This plate carries a 20 kg bench soldering machine; 200 a year. Datum: top face, x from the centreline, y back from the front edge, mm.

Cabinet skirts, 378 apart inside: M4 at y 239/340, 5 below the top. Rear cover at y 360: M4 at x 30/170, same depth.
Feet, M5: x ±165, y 50/315.
Column, M6 from below: x −20.5, y 120/138; 4 mm dowels y 110/148. It can pull with 158 N and 15 N m.
Duct plate, M5 from below: y 127, x −131/−90; 4 mm dowels x −143/−78.
From above: fixture M4, x −70.5, y 44/69; feeder M3, x −121/−64, y 203/247; reel stand M5, (−58, 319) and (−102, 341); fume trap M4, x −172.5, y 331/349; earth M4, (152, 346).
A station stands on 12 mm feet at x 50/156, y 160/309 and draws cooling air from below.

The plate has to take threads in its edges as well as its face, and its weight keeps the machine steady. I use 10 mm S235: an M4 thread 5 mm down leaves 3 mm of steel on each side, behind the bevel. At 378 × 360 mm it weighs about 9.4 kg.

The outline and the 84 × 180 mm air window between the station's feet are laser-cut. All holes are drilled in one jig, so that column, duct plate and fixture line up. The dowel holes are blind, reamed 6 mm deep and 0.03 under size: a 12 mm dowel pressed to the floor always stands 6 mm out. Column and duct plate get clearance holes, the other screws in the face through threads.

The upper edge is bevelled 1.5 mm on the mill and the front corners are cut 28 × 20 and blended. Powder coat follows, with threads, seats and earth point masked.

CAD program (build123d, mm):

```python
"""Base. Origin: in the top face, on the centreline, 205 behind the front edge."""

import math
from build123d import *

X, Y, Z = Vector(1, 0, 0), Vector(0, 1, 0), Vector(0, 0, 1)
CUT = Mode.SUBTRACT
PITCH = {3: 0.5, 4: 0.7, 5: 0.8, 6: 1.0}  # ISO metric coarse
CLEAR = {3: 3.4, 4: 4.5, 5: 5.5, 6: 6.6}  # ISO 273 medium
LEAD_IN = 0.4  # chamfer of machined edges and hole mouths
DOWEL_D, DOWEL_L, DOWEL_OUT = 4, 12, 6
PIN_PRESS = 0.03
BASE_T = 10
BASE_W, BASE_FRONT, BASE_REAR = 378, -205, 155
BASE_CORNER, BASE_BLEND, BASE_BEVEL = (28, 20), 8, 1.5
FEET = [(x, y) for x in (-165, 165) for y in (-155, 110)]
SKIRT_YS = (34, 135)
COVER_LOW = [(x, -BASE_T / 2) for x in (30, 170)]
BASE_EARTH_AT = (152, 141)
COLUMN_X = -28
COLUMN_T = 15
COLUMN_SCREWS, COLUMN_DOWELS = (-85, -67), (-95, -57)
IRON_X = -89
PLATE_Y = -83
PLATE_T = 10
PLATE_SCREWS, PLATE_DOWELS = (-131, -90), (-143, -78)
FIXTURE_Y = -148.5
SLOT_YS = (-12.5, 12.5)
FIXTURE_SCREW_X = -70.5
FIXTURE_SCREWS = [(FIXTURE_SCREW_X, FIXTURE_Y + y) for y in SLOT_YS]
FEEDER = Vector(IRON_X, 20, 40)
PILLARS = [(x, y) for x in (-32, 25) for y in (-22, 22)]
SPOOL_W = 50
SHAFT_COLLAR = (24, 3)
STAND_T = 3
STAND_Y = 125
STAND_X = IRON_X - SPOOL_W / 2 - SHAFT_COLLAR[1] - STAND_T  # centres the reel on the wire's line
STAND_SCREWS = [(62, -11), (18, 11)]
TRAP = Vector(-157, 156, 75)  # the middle of its front plate
TRAP_SCREWS = [(-15.5, -12), (-15.5, -30)]
STATION_AT = (103, -73)


def facing(origin, axis, across=None):
    axis = Vector(axis).normalized()
    across = Vector(across) if across else (Y if abs(axis.X) > 0.9 else X)
    return Plane(Vector(origin), (across - axis * across.dot(axis)).normalized(), axis)


def rod(d, start, axis, length, mode=Mode.ADD):
    with Locations(facing(start, axis)):
        Cylinder(d / 2, length, align=(Align.CENTER, Align.CENTER, Align.MIN), mode=mode)


def turned(profile, start=(0, 0, 0), axis=Z, mode=Mode.ADD):
    """Revolves a closed profile of (diameter, length along the axis) points."""
    plane = facing(start, axis)
    section = Face(Wire.make_polygon([plane.from_local_coords((d / 2, 0, z)) for d, z in profile]))
    revolve(section, Axis(plane.origin, plane.z_dir), mode=mode)


def drill_point(d):
    return d / 2 / math.tan(math.radians(70))


def drilled(d, start, axis, depth, lead=0):
    """A blind hole that ends in the drill's point."""
    mouth = [(d + 2 * lead, 0), (d, lead)] if lead else [(d, 0)]
    turned([(0, 0), *mouth, (d, depth), (0, depth + drill_point(d))], start, axis, CUT)


def tapped(m, start, axis, depth):
    """A blind thread, drilled three pitches deeper."""
    rod(m, start, axis, depth, CUT)
    drilled(m - PITCH[m], start, axis, depth + 3 * PITCH[m])


def rounded(points, radii):
    """The lines and arcs of a polyline whose corners are rounded, each by its own radius (0: sharp)."""
    points = [Vector(p) for p in points]
    edges, last = [], points[0]
    for a, b, c, r in zip(points, points[1:], points[2:], radii):
        u, v = (b - a).normalized(), (c - b).normalized()
        cut = r * math.tan(math.radians(u.get_angle(v)) / 2)
        if (b - u * cut - last).length > 1e-6:
            edges.append(Edge.make_line(last, b - u * cut))
        if r:
            edges.append(Edge.make_tangent_arc(b - u * cut, u, b + v * cut))
        last = b + v * cut
    return edges + [Edge.make_line(last, points[-1])]


def outline(corners):
    """A face from corners (x, y) or (x, y, radius), listed anticlockwise."""
    start = (Vector(corners[0][:2]) + Vector(corners[-1][:2])) / 2
    face = Face(Wire(rounded([start, *(c[:2] for c in corners), start], [c[2] if len(c) > 2 else 0 for c in corners])))
    return face.clean()


BASE_TAPPED = {  # through
    3: [(FEEDER.X + x, FEEDER.Y + y) for x, y in PILLARS],
    4: [*FIXTURE_SCREWS, BASE_EARTH_AT, *((TRAP.X + x, TRAP.Y + y) for x, y in TRAP_SCREWS)],
    5: [*FEET, *((STAND_X + x, STAND_Y + y) for x, y in STAND_SCREWS)]}
BASE_CLEAR = {
    5: [(x, PLATE_Y + PLATE_T / 2) for x in PLATE_SCREWS],
    6: [(COLUMN_X + COLUMN_T / 2, y) for y in COLUMN_SCREWS]}
BASE_DOWELS = [(x, PLATE_Y + PLATE_T / 2) for x in PLATE_DOWELS] + [(COLUMN_X + COLUMN_T / 2, y) for y in COLUMN_DOWELS]
BASE_EDGE_HOLES = [((side * BASE_W / 2, y, -BASE_T / 2), X * -side) for side in (-1, 1) for y in SKIRT_YS] + [((x, BASE_REAR, h), -Y) for x, h in COVER_LOW]
BASE_EDGE_THREAD = 9
BASE_WINDOW = (STATION_AT[0], 40, 84, 180)  # x, y, width, length: cooling air under the station


def base_outline():
    x, (across, along) = BASE_W / 2, BASE_CORNER
    return outline([(-x, BASE_REAR), (-x, BASE_FRONT + along, BASE_BLEND), (across - x, BASE_FRONT, BASE_BLEND), (x - across, BASE_FRONT, BASE_BLEND),
                    (x, BASE_FRONT + along, BASE_BLEND), (x, BASE_REAR)])


def base_window():
    return Pos(*BASE_WINDOW[:2]) * RectangleRounded(*BASE_WINDOW[2:], 10, mode=Mode.PRIVATE).face()


window = base_window()
with BuildPart() as base:
    extrude(base_outline(), BASE_T, dir=-Z)
    chamfer(base.edges().group_by(Axis.Z)[-1], BASE_BEVEL)
    extrude(window, BASE_T, dir=-Z, mode=CUT)
    for d, places in [*BASE_TAPPED.items(), *((CLEAR[m], p) for m, p in BASE_CLEAR.items())]:
        with Locations(*places):
            Hole(d / 2)
    for x, y in BASE_DOWELS:  # blind: the dowel is pressed to the floor
        drilled(DOWEL_D - PIN_PRESS, (x, y, 0), -Z, DOWEL_L - DOWEL_OUT, LEAD_IN)
    for start, way in BASE_EDGE_HOLES:
        tapped(4, start, way, BASE_EDGE_THREAD)

result = base.part
```
